A robot's upper arm slides sideways into its turret; this part then goes on and carries the arm's free end. Datum: the shoulder axis and the arm's middle plane; x points rearward, z up.
- Turret: flat face 83 mm out, M8 threads at x = -36, -2, 62, 96, z = -145. Its step lies at z = -168.
- Bearing 150 × 176 × 13 mm, 90 to 103 mm out, its place varying by 0.1 mm between arms. The reducer opposite locates the arm lengthwise. A 176 × 6 mm seal lies inboard.
- Cables: a 26 mm bundle leaves the turret at x = 30, z = -145. Its bracket needs M4 threads at x = 17 and 43, z = -106, 102 mm out.
- Cover: 125 mm out, M4 at (-19, -159), (79, -159), (-53, -75), (103, -75), (±61, 60).
- Zero mark: with the arm upright, a notch 3 mm wide in its end face lies at x = 96, z = 0. One in this part must meet it, to take a gauge.
- Load: up to 3.6 kN, fore and aft.
- IP54; 400 a year.

It is a ring, a foot and a rim in one hollow shape, so I sand cast it in A356-T6 round one core and machine it from both sides.

The bearing's place varies, so dowels would force the arm. The 9 mm holes let the M8 screws shift 0.5 mm each way: the part settles on the bearing first and is tightened after. The seat is bored to 176.05 mm, which leaves room for retaining compound, and runs 0.5 mm past the bearing so that the outer ring isn't clamped lengthwise.

The underside lies only 0.5 mm above the turret's step. Sand castings vary by 1 mm and more, so a low one, left as cast, would stand on the step and not settle on the bearing. The underside therefore has at least 2 mm of stock and is milled to z = -167.5, in the same set-up as the inner face.

The load acts 145 mm above the screws and tries to turn the part on its face. The four screws, spread over 132 mm through a bar 13 mm thick, must resist that by friction, which is to be tested. The moment of 522 N m and the load itself put 3.3 kN on each outer screw, so at a friction of 0.15 each must clamp with 22 kN. Bare 13 mm heads would then press on the casting with 320 MPa, about twice its yield strength, and sink in. The screw seats are therefore 18 mm wide, for hardened washers 16 mm wide, which bring the pressure down to 160 MPa and have room to shift with the screws.

The washers are 1.6 mm thick, so M8 × 25 screws would hold by only 10.4 mm of thread, which is short for 22 kN in cast aluminium. I take M8 × 30 of class 12.9, which reach 15.4 mm in, and ask the turret's designer to tap the four threads right through its 20 mm wall, not 14 mm deep.

A 34 mm window in the bar passes the cables, and the metal round it runs up into the bracket's pad. The outer wall is 7.5 mm, but 5.5 to 6.3 mm underneath, with a boss at each cover screw.

The part in CadQuery (millimetres):

```python
"""Shoulder support. It has no dowels: it finds its place on the bearing before its screws are tightened.
The shoulder axis lies at x = -30, z = 420 here, and the arm's middle plane at y = 0; y points outward.
The turret has a cheek on each side of the arm, and this part belongs to the far one."""

import math
import cadquery as cq

SHOULDER_OUT, SHOULDER_UP = 30, 420
STOCK, DRAFT = 2, 1.3  # machining stock, draft in degrees
SLOPE = math.tan(math.radians(DRAFT))
LEAD = 0.5
BOND = 0.05
NOTCH = (6, 3, 2)  # two notches meet across a joint at its zero, and take a 3 mm gauge: length, width, depth
PITCH = {4: 0.7}
CLEAR = {8: 9}
SHOULDER_BEARING_OD = 176
BRACKET_W = 40
BRACKET_SCREWS = 26
TURRET_WALL = 7.5
CHEEK_R = 96
CHEEK_IN = 83
TURRET_ROWS = [(222, -149, 149, 149, 2), (238, -151, 151, 151, 2), (254, -153, 153, 153, 2), (268, -146, 150, 154, 2.1), (283, -127, 140, 155, 2.5),
               (300, -110, 126, 155, 3.1), (325, -104, 107, 155, 4), (352, -104, 94, 154, 4.6), (385, -104, 82, 154, 5), (420, -100, 68, 153, 5), (452, -88, 48, 150, 5)]
CHEEK_PROFILE = [(98, 0), (97.2, 35), (96.3, 70), (95.3, 100), (93.5, 120), (89, 135), (82, 145), (73, 152), (62, 157)]  # radius, distance from the middle
STEP_Z, WINDOW_Z, WINDOW_D, RIM_Y = 252, 275, 34, 125  # the far cheek
SUPPORT_FLOOR, SUPPORT_SEAT, SUPPORT_PAD_Y, SUPPORT_PAD_Z = 91, 96, 102, 314
SUPPORT_LOW = STEP_Z + 0.5  # the underside, milled so that it stays clear of the turret's step
SUPPORT_SPOTS = [(x, 0) for x in (-66, -32, 32, 66)]
SHOULDER_COVER_SPOTS = [(-49, 261), (49, 261), (-83, 345), (73, 345), (-91, 480), (31, 480)]  # x and height
SPIGOT_END = 103
SHOULDER = cq.Plane((-SHOULDER_OUT, 0, SHOULDER_UP), (1, 0, 0), (0, 0, 1))
TAP_RUNOUT = 2.5


def near(y, x=0, z=0):
    """Looks along -y, and lies y in front of the middle plane."""
    return cq.Plane((x, -y, z), (1, 0, 0), (0, -1, 0))


def far(y, x=0, z=0):
    return cq.Plane((x, y, z), (-1, 0, 0), (0, 1, 0))


def flipped(spots):
    """The same spots, seen from the other side."""
    return [(-x, y) for x, y in spots]


def turned(profile):
    """A profile of (radius, y) revolved about the shoulder axis."""
    return cq.Workplane(SHOULDER).polyline(profile).close().revolve(360, (0, 0, 0), (0, 1, 0))


def bosses(plane, spots, d, height):
    """Round bosses that stand on the plane, with draft."""
    boss = cq.Solid.makeCone(d / 2 + 1.5 * SLOPE * height, d / 2, height)
    return cq.Workplane(plane).pushPoints(spots).eachpoint(lambda loc: boss.moved(loc), True)


def block(plane, w, h, r, height):
    return cq.Workplane(plane).placeSketch(cq.Sketch().rect(w, h).vertices().fillet(r)).extrude(height)


def last_below(values, s):
    """The index of the last of the rising values that is not above s."""
    return sum(v <= s for v in values) - 1


def eased(rows, count):
    """Rows at even steps, on curves that pass through the given ones and never overshoot them."""
    steps = [b[0] - a[0] for a, b in zip(rows, rows[1:])]
    rates = [[(v - u) / h for u, v in zip(a, b)] for a, b, h in zip(rows, rows[1:], steps)]
    slopes = [rates[0], *([2 * p * q / (p + q) if p * q > 0 else 0 for p, q in zip(a, b)] for a, b in zip(rates, rates[1:])), rates[-1]]
    out = []
    for i in range(count):
        s = rows[0][0] + i * sum(steps) / (count - 1)
        k = min(last_below([r[0] for r in rows], s), len(steps) - 1)
        t, h = (s - rows[k][0]) / steps[k], steps[k]
        out.append([(1 + 2 * t) * (1 - t) ** 2 * a + t * (1 - t) ** 2 * h * p + t * t * (3 - 2 * t) * b + t * t * (t - 1) * h * q
                    for a, b, p, q in zip(rows[k], rows[k + 1], slopes[k], slopes[k + 1])])
    return out


def oval(z, x0, x1, half, n):
    """A level section from x0 to x1; n: 2 is an ellipse, 5 nearly square. Its flanks lean in from the parting."""
    x, a, lean, edges = (x0 + x1) / 2, (x1 - x0) / 2, SLOPE * half * min(n - 2, 1), []
    for side in (1, -1):
        turns = [k * math.pi / 400 for k in range(401)]
        rise = [abs(math.sin(t)) ** (2 / n) if 0 < k < 400 else 0 for k, t in enumerate(turns)]
        fine = [cq.Vector(x + (a - lean * r) * math.copysign(abs(math.cos(t)) ** (2 / n), math.cos(t)), side * half * r, z) for t, r in zip(turns, rise)]
        run = [0]
        for p, q in zip(fine, fine[1:]):
            run.append(run[-1] + (q - p).Length)
        spots = [(last_below(run, s), s) for s in [run[-1] * k / 16 for k in range(1, 16)]]
        points = [fine[0], *(fine[i] + (fine[i + 1] - fine[i]) * ((s - run[i]) / (run[i + 1] - run[i])) for i, s in spots), fine[-1]]
        ways = [cq.Vector(-lean, way * side * half, 0).normalized() * (run[-1] / 16) for way in (1, -1)]
        edges.append(cq.Edge.makeSpline(points, tangents=ways, parameters=list(range(17)), scale=False))
    return cq.Wire.assembleEdges(edges)


def shoulder_body(wall=0):
    rows = [(z, x0 + wall, x1 - wall, half - wall, n) for z, x0, x1, half, n in eased(TURRET_ROWS, 17)]
    side = [(r - wall, y - wall * (y / CHEEK_PROFILE[-1][1]) ** 3) for r, y in CHEEK_PROFILE]
    other = [(r, -y) for r, y in reversed(side)]
    cheeks = (
        cq.Workplane(SHOULDER)
        .moveTo(*side[0])
        .spline(side[1:], includeCurrent=True)
        .lineTo(0, side[-1][1])
        .lineTo(0, -side[-1][1])
        .lineTo(*other[0])
        .spline(other[1:], includeCurrent=True)
        .close()
        .revolve(360, (0, 0, 0), (0, 1, 0))
    )
    return cq.Workplane(obj=cq.Solid.makeLoft([oval(*row) for row in rows])).union(cheeks)


def support_skin():
    cheek = cq.Workplane("XY", origin=(0, CHEEK_IN, SUPPORT_LOW)).box(500, RIM_Y - CHEEK_IN, 350, centered=(True, False, False))
    return shoulder_body().intersect(cheek)


def support_room():
    top = RIM_Y + STOCK
    # the floor rises outward for draft
    cheek = (
        cq.Workplane("YZ")
        .polyline([(SUPPORT_FLOOR, STEP_Z + 6), (top, STEP_Z + 6 + (top - SUPPORT_FLOOR) * SLOPE), (top, 600), (SUPPORT_FLOOR, 600)])
        .close()
        .extrude(250, both=True)
    )
    middle = [(x + math.copysign(6, x), z) for x, z in SHOULDER_COVER_SPOTS[2:4]]
    return (
        shoulder_body(TURRET_WALL)
        .intersect(cheek)
        .cut(turned([(0, 80), (CHEEK_R + 1, 80), (CHEEK_R - 1, SPIGOT_END + 4), (0, SPIGOT_END + 4)]))  # bearing ring
        .cut(block(far(80, 0, WINDOW_Z - 8), 170, 50, 4, SUPPORT_SEAT + STOCK - 80))  # bolting bar
        .cut(block(far(80, 0, WINDOW_Z + WINDOW_D / 3), BRACKET_W + 8, 2 * WINDOW_D, 6, SUPPORT_SEAT + STOCK - 80))  # it rims the window, and feeds the bracket's pad
        .cut(block(far(80, 0, SUPPORT_PAD_Z + 2), BRACKET_W + 4, 26, 4, SUPPORT_PAD_Y + STOCK - 80))
        .cut(bosses(far(80), flipped(SHOULDER_COVER_SPOTS), 13, top + 1 - 80))
        .cut(bosses(far(80), flipped(middle), 13, top + 1 - 80))  # the middle ones grow out of the wall
    )


def tapped(body, plane, spots, m, depth):
    """Blind threaded holes, with the tap drill's runout below the thread."""
    return (
        body.copyWorkplane(cq.Workplane(plane))
        .pushPoints(spots)
        .cboreHole(m - PITCH[m], m, depth, depth + TAP_RUNOUT * PITCH[m])
    )


support = support_skin().cut(support_room())

# bearing seat, with a lead at its mouth and a lip at its end
seat, lip = (SHOULDER_BEARING_OD + BOND) / 2, SHOULDER_BEARING_OD / 2 - 5
support = support.cut(turned([
    (0, CHEEK_IN), (seat + LEAD, CHEEK_IN), (seat, CHEEK_IN + LEAD), (seat, SPIGOT_END + LEAD),
    (lip, SPIGOT_END + LEAD), (lip, SPIGOT_END + STOCK + 3), (0, SPIGOT_END + STOCK + 3),
]))

# cable window
support = (
    support.copyWorkplane(cq.Workplane(near(-CHEEK_IN, 0, WINDOW_Z)))
    .pushPoints([(0, 0)])
    .hole(WINDOW_D, SUPPORT_SEAT + STOCK + 1 - CHEEK_IN)
)

# support screws; their seats are for hardened washers, 16 wide, with room to shift
support = (
    support.copyWorkplane(cq.Workplane(far(SUPPORT_SEAT + 3, 0, WINDOW_Z)))
    .pushPoints(SUPPORT_SPOTS)
    .cboreHole(CLEAR[8], 18, 3)
)

# zero notch, in the edge of the joint's face
length, width, depth = NOTCH
support = support.cut(
    cq.Workplane(near(-CHEEK_IN, CHEEK_R - SHOULDER_OUT, SHOULDER_UP)).slot2D(length, width).extrude(-depth)
)

# bracket pad and screws
support = support.cut(block(far(SUPPORT_PAD_Y, 0, SUPPORT_PAD_Z), BRACKET_W + 10, 26, 5.5, 6))
support = tapped(support, far(SUPPORT_PAD_Y, 0, SUPPORT_PAD_Z), [(-BRACKET_SCREWS / 2, 0), (BRACKET_SCREWS / 2, 0)], 4, 8)

# cover screws
support = tapped(support, far(RIM_Y), flipped(SHOULDER_COVER_SPOTS), 4, 10)

result = support
```
